- Two links make a grapple's jaws open and close together. This is the bar between a link's two eyes.
- Datum: the line between the eye centres, 609 mm apart.
- Each eye is a turned boss, 86 mm outside and 50 mm long, held at mid-length. It turns on a pin.
- Each eye takes an M8 × 1 grease nipple, and a 15 mm coupler must fit on it. Logs and bark strike this area.
- Load along the bar: up to 195 kN in compression and 145 kN in tension.
- Quantity: 240 a year.

Compression governs. A 60 × 20 mm section sees 195,000 / 1,200 = 163 MPa, which suits S355. As a strut, bending across its 20 mm and free to tilt at both ends, it would buckle at about 223 kN. That is a thin margin, but the 50 mm eyes on their pins hold the ends square and raise it.

The bar is laser cut in one piece. It swells to a 51 mm radius round each 86.2 mm hole, and the boss welded inside shares the pull.

On top of each eye stand two teeth, 17 mm high, with a 17 mm notch between them. The nipple sits in the notch, where a coupler reaches it and a log doesn't. Its hole is tapped after welding.

CAD program (build123d, mm):

```python
"""Link bar. A flat bar on edge; a notched tooth on each eye guards the grease nipple."""

import math
from build123d import *

LINK_LENGTH = 609  # lets the inner jaw lead, so that its tines pass 16 mm inside the outer blade
BOSS_D = 86
WELD_GAP = 0.2  # on the diameter, where a round piece is welded into a cut hole
LINK_T, LINK_H, LINK_EYE_R = 20, 60, 51
LINK_BLEND, GUARD_L, GUARD_H, GUARD_NOTCH = 95, 38, 68, 17  # the notch takes a 15 mm grease coupler
NIPPLE_D = 8


def polar(origin, length, degrees):
    return (origin[0] + length * math.cos(math.radians(degrees)), origin[1] + length * math.sin(math.radians(degrees)))


def bearing(a, b):
    return math.degrees(math.atan2(b[1] - a[1], b[0] - a[0]))


PIVOT = (0, 0)
HIGH = (Align.CENTER, Align.CENTER, Align.MAX)


def belt(*wheels):
    """A face bounded by straight lines round circles (x, y, r), anticlockwise. No r is a sharp corner, a negative r a hollow one."""
    wheels = [(*w, 0)[:3] for w in wheels]
    runs = []
    for a, b in zip(wheels, wheels[1:] + wheels[:1]):
        way = bearing(a, b) - math.degrees(math.asin((b[2] - a[2]) / math.dist(a[:2], b[:2])))
        runs.append((polar(a, a[2], way - 90), polar(b, b[2], way - 90), way))
    edges = []
    for wheel, before, run in zip(wheels, runs[-1:] + runs, runs):
        if wheel[2]:
            turn = (run[2] - before[2]) % 360 - 360 * (wheel[2] < 0)
            edges.append(Edge.make_three_point_arc(before[1], polar(wheel, wheel[2], before[2] + turn / 2 - 90), run[0]))
        edges.append(Edge.make_line(run[0], run[1]))
    return Face(Wire(edges))


def blend(before, corner, after, radius):
    """The wheel that rounds a corner of an anticlockwise outline."""
    way = bearing(before, corner)
    turn = (bearing(corner, after) - way + 180) % 360 - 180
    radius = math.copysign(radius, turn)
    return (*polar(corner, radius / math.cos(math.radians(turn / 2)), way + turn / 2 + 90), radius)


def outline(*corners):
    """A face through corners (x, y) or (x, y, radius), anticlockwise."""
    return belt(*[blend(corners[k - 1], c, corners[(k + 1) % len(corners)], c[2]) if len(c) > 2 else c for k, c in enumerate(corners)])


def both_sides(*corners):
    """Corners on the right, then their mirror images in the opposite order."""
    return [*corners, *[(-c[0], *c[1:]) for c in reversed(corners) if c[0]]]


def radial(radius, z, degrees=90):
    """A plane on a round face, looking outward."""
    out = (*polar(PIVOT, 1, degrees), 0)
    return Plane(origin=(*polar(PIVOT, radius, degrees), z), x_dir=(0, 0, 1), z_dir=out)


LINK_ENDS = (-LINK_LENGTH / 2, LINK_LENGTH / 2)

end = LINK_LENGTH / 2
with BuildPart() as bar:
    with BuildSketch():
        waist, shoulder = (end - LINK_BLEND, LINK_H / 2), (end - 14, LINK_EYE_R - 4)
        add(outline(*both_sides((waist[0], -waist[1], 60), (shoulder[0], -shoulder[1]), shoulder, (*waist, 60))))
        with GridLocations(LINK_LENGTH, 0, 2, 1):
            RectangleRounded(GUARD_L, GUARD_H, 2, align=(Align.CENTER, Align.MIN))
            Circle(LINK_EYE_R)
            Circle((BOSS_D + WELD_GAP) / 2, mode=Mode.SUBTRACT)
            with Locations((0, LINK_EYE_R)):
                RectangleRounded(GUARD_NOTCH, GUARD_H, 2, align=(Align.CENTER, Align.MIN), mode=Mode.SUBTRACT)
    extrude(amount=LINK_T)
    for x in LINK_ENDS:
        with Locations(Pos(x, 0) * radial(LINK_EYE_R, LINK_T / 2).location):
            Cylinder(NIPPLE_D / 2, LINK_EYE_R / 2, align=HIGH, mode=Mode.SUBTRACT)

result = bar.part
```
